The hatch of a control cabinet needs a surface to close against, inside the doorway.

Depths are measured inward from the wall's outer face.
- Doorway: 594 wide × 604 mm high, in 1.5 mm sheet.
- The closed hatch's folded edge ends at a depth of 16.2 mm. It presses on a foam ring, 593 × 603 mm outside, 8 mm wide and 4 mm thick, which should be squeezed by 1.2 mm.
- Two quarter-turn locks sit 49 mm in from one upright edge, 160 mm above and below mid-height. Their tongues reach 42 mm toward that edge, the last 4.3 mm as a ramp, and pull on a surface at a depth of 20.5 mm.
- An equipment panel of 530 × 540 mm must pass through, face on.
- Dusty halls; 150 cabinets a year.

Foam and lock tongues need the two sides of one rim, so a single shallow tray does both jobs. It is 1.5 mm DC01 sheet, laser-cut and folded, and is welded to the wall's inside.

- **Depth.** The tray is 19 mm deep and starts at the wall's inner face. Its front lies at 19.0 mm, which leaves the foam 2.8 of its 4 mm. Its back lies at 20.5 mm, where the tongues pull.
- **Outside.** 604 × 614 mm, 5 mm beyond the doorway on every side, so the flanges land on sound sheet.
- **Opening.** 562 × 572 mm. The panel passes with 16 mm a side. The rim reaches 16 mm into the doorway and the tongues end 7 mm from its edge, so they overlap by 9 mm. Of that, 4.3 mm is the ramp and 4.7 mm bears.
- **Corners.** Flanges that stopped 2 mm short of meeting would leave a gap of 2.8 mm between neighbours, over the tray's whole depth. It would lie outside the foam, so dust would pass round the seal. The flanges therefore run on until their inner edges meet, and the corners are welded shut. The weld also fills the small hole where two bends meet. The seam between flanges and wall is closed all round too, with sealant wherever the weld is interrupted.

The four flanges also stiffen the sheet round a large cut-out. Folding needs no dedicated tool.

The part in build123d (millimetres):

```python
"""Hatch frame. z = 0 is its back, 20.5 inward from the wall's outer face; z points into the cabinet."""

from types import SimpleNamespace as Sizes
from build123d import *

DECK_Z = 240
CAB_X = 320
CAB_W = 330
SHEET = 1.5
BEND_R = 1.5
DOOR = Sizes(name="Door", way=(478, 808), at=(282, 448), hinge_pitch=348, lock_pitch=442, earth=(195, 175))
HATCH = Sizes(name="Hatch", way=(594, 604), at=(780, 335), hinge_pitch=232, lock_pitch=320, earth=(250, 170))  # the door of the electrics, on the far side
LOCK_IN = 49
FRAME_DEEP = 20.5
FRAME_LAP = 5
FRAME_RIM = 16
PANEL_HOLE = 22.5


def block(size, deep, r):
    """A solid block down from z = 0, with its upper edges rounded to r."""
    with BuildPart() as solid:
        with BuildSketch():
            Rectangle(*size)
        extrude(amount=-deep)
        fillet(solid.edges().group_by(Axis.Z)[-1], r)
    return solid.part


def frame(origin, z, x):
    return Plane(origin, x_dir=x, z_dir=z).location


NEAR_WALL = frame((0, -CAB_W / 2, 0), (0, -1, 0), (1, 0, 0))
FAR_WALL = frame((HATCH.at[0], CAB_W / 2, HATCH.at[1]), (0, 1, 0), (-1, 0, 0))
DOOR.face, HATCH.face = NEAR_WALL * Pos(*DOOR.at, 0), FAR_WALL  # in the middle of each doorway; the hinges are toward x


def lock_places(door):
    return [(LOCK_IN - door.way[0] / 2, k * door.lock_pitch / 2) for k in (-1, 1)]


def openings(face, rounds=(), windows=(), shaped=()):
    """A sketch on that face of holes (places, d), windows (place, size) and holes with flats or a key (places, section)."""
    with BuildSketch(Plane(face)) as sketch:
        for places, d in rounds:
            with Locations(*places):
                Circle(d / 2)
        for at, size in windows:
            with Locations(at):
                RectangleRounded(*size, 2)
        for places, section in shaped:
            with Locations(*places):
                add(section(PANEL_HOLE))
    return sketch.sketch


def tray(size, deep, t=SHEET, r=BEND_R):
    """A sheet with its outer face on z = 0 and four flanges folded down, which meet at corners welded shut."""
    with BuildPart() as folded:
        add(block(size, deep, r + t))
        with Locations((0, 0, -t)):
            add(block([side - 2 * t for side in size], deep, r), mode=Mode.SUBTRACT)
    return folded.part


def on(face, points, z=0):
    return [face * Pos(x, y, z) for x, y in points]


CABINET = Pos(CAB_X, 0, DECK_Z)
for door, word in ((DOOR, "lock"), (HATCH, "hatch lock")):
    door.body, door.place = door.name.lower(), CABINET * door.face
    door.locks = dict(zip((f"lower {word}", f"upper {word}"), on(door.place, lock_places(door))))
door = HATCH

with BuildPart() as surround:
    add(tray([side + 2 * FRAME_LAP for side in door.way], FRAME_DEEP - SHEET))
    extrude(openings(Location(), windows=[((0, 0), [side - 2 * FRAME_RIM for side in door.way])]), 2 * SHEET, both=True, mode=Mode.SUBTRACT)

result = surround.part
```
